This part closes the lower end of a vacuum gate valve's body and is also the stop that the gate lands on. Quantity: 600 a year, one per valve.

The body is a flat tube of 2.5 mm stainless sheet, 105 x 29 mm inside with 2.5 mm corners. Take its lower edge as zero height.

When the valve shuts, a bronze stop block comes down in the middle. Its flat toe is 7 mm along the body and 8.6 mm across, and it must stop at exactly 11 mm, because that sets the gate in line with the ports. The round gate plates then hang beside the block, with their lowest points at 11.5 mm. The gate's tracks begin at 12 mm, near both ends.

An operator hauling on the wheel drives the block down with 6.6 kN, or 8.2 kN with good grease. Inside is clean vacuum at 1.3e-9 mbar and outside is air. The joint to the tube may leave no crevice on the vacuum side. The valve is baked at 150 °C.

Two demands meet here: a tight joint to thin sheet, and a stop for 8.2 kN in the middle. I mill the plate in three steps from 304 flat bar, which welds to the stainless body.

The lowest step is the weld lip, 104.8 x 28.8 mm, which leaves 0.1 mm all round in the tube. It is 2.5 mm thick like the wall, so the weld can go right through and leave no crevice inside.

Within the lip the plate is 8 mm thick. On it stands a ridge 86 mm long and 10 mm wide, whose top at 11 mm is the stop face. The ridge raises the lengthwise stiffness of the thick part from 981 to about 1,780 mm⁴, which spreads the central load along more of the lip.

Under the toe the pressure is 8,200 / (7 × 8.6) = 136 MPa. The lip is the weak spot: I estimate 0.6 to 0.7 of yield at 6.6 kN and up to 0.9 at 8.2 kN, still to be tested.

The model, in build123d:

```python
"""Bottom plate."""

from build123d import *

WELD_GAP = 0.1
BODY_W, BODY_T, WALL = 110, 34, 2.5
BODY_R = 2 * WALL
BOTTOM_T, RIDGE_L, RIDGE_W, RIDGE_TOP = 8, 86, 10, 11  # the ridge takes the thrust at the shut stop
BOTTOM_LIP = 3


def body_outline(out):
    with BuildSketch() as s:
        RectangleRounded(BODY_W + 2 * out, BODY_T + 2 * out, BODY_R + out)
    return s.sketch


def bottom_steps():
    """Outline and height of the weld lip, the plate and its ridge."""
    inset = 2 * (WALL + BOTTOM_LIP)
    with BuildSketch() as plate:
        RectangleRounded(BODY_W - inset, BODY_T - inset, BODY_R)
    with BuildSketch() as ridge:
        SlotOverall(RIDGE_L, RIDGE_W)
    return [(body_outline(-WALL - WELD_GAP), WALL), (plate.sketch, BOTTOM_T), (ridge.sketch, RIDGE_TOP)]


with BuildPart() as p:
    for outline, height in bottom_steps():
        extrude(outline, height)

result = p.part
```
